- Holds a small motor down in its seat on a toy rover. Children fit it and may need to free it again.
- Datum: on the strip's underside, over the middle of the bracket that takes its rear end; x forward, in mm.
- Bracket at x = 0: a crosswise tab 10.1 long and 2.5 thick stands 1.2 above the datum, with a 1.6 slit down its middle. The bracket lets the strip come down by 1.
- Motor can: 24.4 across, 12.3 long, lying crosswise, axis at x = 26.4 and 7.64 below the datum. Diameter and length vary by 0.1.
- Two mast posts: 16 wide, centred at x = 47, inner faces 15 apart, 2.5 thick, each with a slot 10 x 2.5 level with the strip.
- The can must not turn under 1.2 mN·m, and a large can must not lift the posts.
- 20,000 a year.

The can varies, so a fixed cover would be loose on one motor and jam on the next. I make the strip a lever of 2.5 mm plywood, laser-cut. Two tabs hold its front in the posts, and a 2.2 mm screw through the rear slot threads into the bracket's slit and pulls that end down.

The can pokes up through a window 19.4 x 12.6 mm. The window's rear edge is cut to bed 0.05 mm into the can's outline. Its front edge stands 0.5 mm clear, so a large can doesn't push up next to the posts. The 1 mm of travel at the screw brings the rear edge down by about 0.5 mm, enough for a can 0.1 mm small.

The strip is 20 mm wide, which leaves rails of 3.7 mm beside the window, and narrows to 15 mm between the posts. The screw is tightened only until the motor is firm.

The model, in CadQuery:

```python
"""Motor strip. Origin over the bracket."""

from math import cos, radians, sin, sqrt
import cadquery as cq

PLY = 2.5  # thin craft sheet; set to each batch as measured, and slots and supports follow it
TAB = 10  # length of every slot
TAB_GRIP = 0.1  # a tab is this much longer than its slot
TAB_LEAD = 0.3  # lead-in at a tab's corners
WHEEL_R = 17
AXLE_X, AXLE_Z = 30, WHEEL_R
DECK_TOP = 26.5
MODULE = 0.5
PINION_TEETH, GEAR_TEETH = 10, 48
PINION_SHIFT = 0.4  # in modules
MESH_ALLOWANCE = 0.1  # the rover's weight takes up the bearings' play and the clamp beds the motor, both toward the axle
CENTRES = MODULE * ((PINION_TEETH + GEAR_TEETH) / 2 + PINION_SHIFT) + MESH_ALLOWANCE
MOTOR_LEAN = 14  # the motor lies this many degrees behind the upright through the front axle
MOTOR_X = AXLE_X - CENTRES * sin(radians(MOTOR_LEAN))
MOTOR_Z = AXLE_Z + CENTRES * cos(radians(MOTOR_LEAN))
MOTOR_D = 24.4
MOTOR_L = 12.3
MOTOR_WINDOW_W = MOTOR_L + 0.3  # clears the longest can
MOTOR_PINCH = 0.05  # the strip's edge beds this far into the can's outline
WINDOW_RELIEF = 0.5  # the front edge of the strip's window stands clear, so a large can doesn't lift the mast
BRACKET_WAIST = 12.5
MAST_X = 47
POST_W = 16
POST_GAP = 15
STRIP_REAR, STRIP_W, STRIP_Z = -5, POST_GAP + 2 * PLY, DECK_TOP + BRACKET_WAIST


def motor_chord(z):
    """Length of a window whose edges, at height z, bear on the motor's can."""
    return 2 * sqrt((MOTOR_D / 2) ** 2 - (z - MOTOR_Z) ** 2)


tabs = (
    cq.Workplane("XY")
    .center(MAST_X, 0)
    .rect(TAB + TAB_GRIP, STRIP_W)
    .extrude(PLY)
    .edges("|Z")
    .chamfer(TAB_LEAD)
)

strip = (
    cq.Workplane("XY", origin=(STRIP_REAR, 0, 0))
    .box(MAST_X - POST_W / 2 - STRIP_REAR, STRIP_W, PLY, centered=(False, True, False))
    .union(cq.Workplane("XY").center(MAST_X, 0).rect(POST_W, POST_GAP).extrude(PLY))
    .union(tabs)
    .cut(cq.Workplane("XY").rect(PLY, TAB).extrude(PLY))
    .cut(
        cq.Workplane("XY")
        .center(MOTOR_X + WINDOW_RELIEF / 2, 0)
        .rect(motor_chord(STRIP_Z + MOTOR_PINCH) + WINDOW_RELIEF, MOTOR_WINDOW_W)
        .extrude(PLY)
    )
)

result = strip
```
